A cover is needed for the middle of a wheelchair's front wheel, to keep dirt off the axle end and its circlip and to come off when the circlip has to be reached. It sits in a metal plate 3 mm thick with a round opening, 60.0 mm across at the inner face and 60.3 at the outer; measured from that outer face, the axle ends 5 mm below, the hub 8 mm below, and the wheel's rollers stand 11.5 mm proud, which the cover may not exceed. A raised ring of 108 mm inside diameter surrounds it on the plate, the wheel has a five-fold pattern that the cover should follow, and it carries no load but knocks and rain; 4,000 are used a year.

The cover has to hold without tools and stay below the rollers. I mould it in ASA, which stands sunlight and has enough give for a snap fit.

The dome is 104 mm across, which leaves a 2 mm groove inside the ring, and 9 mm high, 2.5 below the rollers. Five recesses repeat the wheel's pattern. Their sides lean well outward, so they leave the mould freely, and the 2.5 mm wall follows them underneath.

A skirt of 59.9 mm centres the cap in the opening. Five tongues, each 8 mm wide between 1 mm slits, carry beads that reach 60.9 mm across, so each catches about 0.45 mm behind the plate. A full ring would have to be squeezed all round, and beads on an unslit skirt would overstrain it: under a recess, the floor holds the skirt only about 4.5 mm from the bead. Bending a 1.45 mm wall by 0.45 mm there strains it by 1.5 x 1.45 x 0.45 / 4.5² = 4.8%, and ASA stands about 2%. So the tongues lie midway between the recesses, where the slits can run from the skirt's end to 5 mm above the plate's outer face. The tongues are 1.3 mm thick at the root and 1.1 just above the bead, with 8 mm free to bend, which brings the strain down to at most 1.5 x 1.3 x 0.45 / 8² = 1.4%; their curve across the width adds up to 0.4%. The skirt ends 6 mm below the plate's outer face, clear of the hub.

For taking the cap off, the catching faces slope at 45 degrees, from 60.9 mm across at 3.5 mm below the plate's outer face to 59.9 at 3 mm below. Square ones wouldn't slide back over the plate's edge, and the beads would break. With ASA at 2200 MPa and the taper counted as 1.24 mm throughout, each tongue presses outward with 2200 x 8 x 1.24³ x 0.45 / (4 x 8³) = 7.4 N as it passes the edge, so at a friction of 0.3 the five still hold the cap against a straight pull of about 70 N. In the mould, the core inside the skirt draws first, so that the tongues can bend inward off the steel behind their beads.

The rim lies flat on the plate, where a blade in the groove would find no hold, so it has a notch 10 mm wide, 2 high and 1.5 deep. The notch lies under a recess, where a screwdriver that leans on the ring has room between two of the tall rollers. Behind it, 1 mm of the wall still stands on the plate and keeps dirt out.

The part in CadQuery (millimetres):

```python
"""Omni cap. The dome with five recesses; five tongues in its skirt snap behind the plate, and a notch in its rim takes a blade.

z runs outward from the wheel's middle; the plate's inner face is at 19 and its outer face at 22.
"""

import cadquery as cq

THIN = 2.5  # small mouldings
CAP_R = 52


def wire(corners, inset=0.0, z=0.0, least=0.6):
    """The wire round an anticlockwise outline (x, y, radius) whose sides are moved in by inset."""
    points, arcs, edges = [cq.Vector(x, y, z) for x, y, _ in corners], [], []
    for k, corner in enumerate(corners):
        a, b = (points[k] - points[k - 1]).normalized(), (points[(k + 1) % len(points)] - points[k]).normalized()
        radius = max(corner[2] - inset, least)
        tip = points[k] + cq.Vector(-a.y - b.y, a.x + b.x, 0) * (inset / (1 + a.dot(b)))
        reach = radius * a.cross(b).z / (1 + a.dot(b))
        arcs.append(cq.Edge.makeTangentArc(tip - a * reach, a, tip + b * reach))
    for arc, following in zip(arcs, arcs[1:] + arcs[:1]):
        edges += [arc, cq.Edge.makeLine(arc.endPoint(), following.startPoint())]
    return cq.Wire.assembleEdges(edges)


def slab(corners, *levels):
    """A body through one outline at levels (z, inset)."""
    return cq.Workplane(obj=cq.Solid.makeLoft([wire(corners, inset, z) for z, inset in levels], True))


def turned(profile):
    """A round body from (diameter, z) pairs; it closes on the axis unless the profile ends where it began."""
    points = [(d / 2, z) for d, z in profile]
    if profile[0] == profile[-1]:
        points = points[:-1]
    else:
        points = [(0, profile[0][1])] + points + [(0, profile[-1][1])]
    return cq.Workplane("XZ").polyline(points).close().revolve(360, (0, 0, 0), (0, 1, 0))


def five(piece, start=0):
    """Five copies of a piece round the axis."""
    return cq.Workplane("XY").polarArray(0, start, 360, 5).eachpoint(lambda loc: piece.val().moved(loc))


CAP_RECESS = [(20, -5.5, 1.5), (27, -11, 1.5), (58, -12, 1.5), (58, 12, 1.5), (27, 11, 1.5), (20, 5.5, 1.5)]
CAP_PLATE, CAP_TOP, CAP_SEAT_D = (19, 22), 31, 60
CAP_TONGUE_W, CAP_SLIT, CAP_ROOT = 8, 1, 27  # the slits end at the tongues' roots, just under the dome


def cap_dome(wall=0.0):
    bowl = turned([(2 * (CAP_R - wall), CAP_PLATE[1] - bool(wall)), (2 * (CAP_R - wall) - 0.2, 26.5 - wall / 2), (2 * (CAP_R - wall) - 5, 28.5 - wall), (50, CAP_TOP - wall)])
    return bowl.cut(five(slab(CAP_RECESS, (25.5 - wall, 2.5 - wall), (33, -1.5 - wall))))


d, (back, face) = CAP_SEAT_D - 0.1, CAP_PLATE


def strip(w, top, inset):
    return (
        cq.Workplane("XY", origin=(30, 0, back - 4))
        .rect(20 - 2 * inset, w - 2 * inset)
        .workplane(offset=top - back + 4)
        .rect(20, w)
        .loft(ruled=True)
    )


def midway(piece):
    return five(piece, 36)  # between the recesses


skirt = turned([(d - 0.8, back - 3), (d - 0.1, back), (d, face), (d + 1.2, face), (d + 1.5, CAP_TOP), (d - 3.3, CAP_TOP), (d - 2.9, back - 3), (d - 0.8, back - 3)])
skirt = skirt.cut(midway(strip(CAP_TONGUE_W + 2 * CAP_SLIT, CAP_ROOT, -0.1)))
# The bead's catching face slopes at 45 degrees, so that the cap comes off again; the root is flared against cracks
tongue = turned([
    (d - 2.3, back - 3), (d - 0.8, back - 3), (d + 1, back - 0.8), (d + 1, back - 0.5), (d - 0.1, back + 0.05),
    (d + 0.1, CAP_ROOT - 0.5), (d + 1.2, CAP_ROOT + 0.05), (d + 1.2, CAP_ROOT + 1), (d - 2.5, CAP_ROOT + 1), (d - 2.3, back - 3),
]).intersect(strip(CAP_TONGUE_W, CAP_TOP, 0.1))
# for a screwdriver's blade
notch = (
    cq.Workplane("XY", origin=(CAP_R - 0.25, 0, face - 1))
    .rect(2.5 + 0.1, 10 + 0.1)
    .workplane(offset=3)
    .rect(2.5 - 0.2, 10 - 0.2)
    .loft(ruled=True)
)

result = (
    cap_dome()
    .cut(cap_dome(THIN))
    .union(skirt.intersect(cap_dome(THIN / 2).union(turned([(d + 4, back - 4), (d + 4, face + 0.5)]))))
    .union(midway(tongue))
    .cut(notch)
)
```
